Two jobs for one small piece at the drive end of a linear module: hold up the end of the cover, and stop the carriage before it crushes its bumpers.

Take the end plate's inner face as x = 0, with the carriage coming from −x; y is from the centre line and z from the mounting face. Two M5 screws pass through the end plate at y ±10, z 74 into threads behind it, and are put in from the carriage's side. The cover's underside is at z 80, with M3 screws at x −7, y ±21. The bumpers are 25 in diameter and 25 long, centred at y ±31, z 57, and may be squeezed 13 mm at most. The carriage's end face reaches up to z 75 between y ±32. The belt's back runs at z 65.1, within y ±10. Make 500 a year.

The thickness comes straight from the bumpers: 25 − 13 = 12 mm. The carriage then meets solid metal over the band from z 68, where the block begins, to its own top at z 75. The lower face at z 68 clears the belt by 2.9 mm.

A width of 52 puts 5 mm of metal outside the centres of the cover's screws. The lower corners would then run into the bumpers, since a square corner at y 26, z 68 is only 12.1 mm from a bumper's centre and the bumper's radius is 12.5. A 4 mm chamfer opens that to a gap of about 1.7 mm with the bumper at rest.

The M5 heads are sunk 5.5 deep, so the carriage can't strike them. The M3 threads go 8 deep into the top. It is a simple block, milled from 6061-T6 flat bar, tumbled and anodised black.

The model, in OpenSCAD:

```openscad
// Stop block.

$fn = 96;

HEIGHT = 84;
CAP_T = 5;
BASE_L = 825;
BASE_END = CAP_T + BASE_L;
COVER_T = 4;
COVER_SCREW_X = 823;
COVER_SCREW_Y = 21;
UNDER_COVER = HEIGHT - COVER_T;
STOP_T = 12;
STOP_W = 52;
STOP_LOW = 68;
STOP_CORNER = 4;
HIGH_SCREWS = [[-10, 74], [10, 74]];  // y, z

// M5 screws through the block
SCREW_HOLE = 5.5;
SCREW_HEAD = 9.5;
SCREW_SINK = 5.5;

// M3 threads for the cover
THREAD_D = 3;
THREAD_PITCH = 0.5;
THREAD = 8;  // usual depth of a blind thread

eps = 0.01;

// Blind thread, down from the origin.
module tapped(d, pitch, depth) {
    translate([0, 0, -depth])
        cylinder(d = d, h = depth + eps);
    drilled = depth + 3 * pitch;
    translate([0, 0, -drilled])
        cylinder(d = d - pitch, h = drilled + eps);
}

// Through hole with a sunk head, up from the origin.
module counterbored(depth) {
    translate([0, 0, -eps]) {
        cylinder(d = SCREW_HOLE, h = depth + 2 * eps);
        cylinder(d = SCREW_HEAD, h = SCREW_SINK + eps);
    }
}

// A rectangle with its lower corners chamfered.
module stop_outline() {
    polygon([
        [-STOP_W / 2 + STOP_CORNER, STOP_LOW],
        [STOP_W / 2 - STOP_CORNER, STOP_LOW],
        [STOP_W / 2, STOP_LOW + STOP_CORNER],
        [STOP_W / 2, UNDER_COVER],
        [-STOP_W / 2, UNDER_COVER],
        [-STOP_W / 2, STOP_LOW + STOP_CORNER]
    ]);
}

module block() {
    difference() {
        translate([-STOP_T, 0, 0])
            rotate([90, 0, 90])
                linear_extrude(STOP_T)
                    stop_outline();

        for (p = HIGH_SCREWS)
            translate([-STOP_T, p[0], p[1]])
                rotate([0, 90, 0])
                    counterbored(STOP_T);

        for (s = [-1, 1])
            translate([COVER_SCREW_X - BASE_END, s * COVER_SCREW_Y, UNDER_COVER])
                tapped(THREAD_D, THREAD_PITCH, THREAD);
    }
}

block();
```
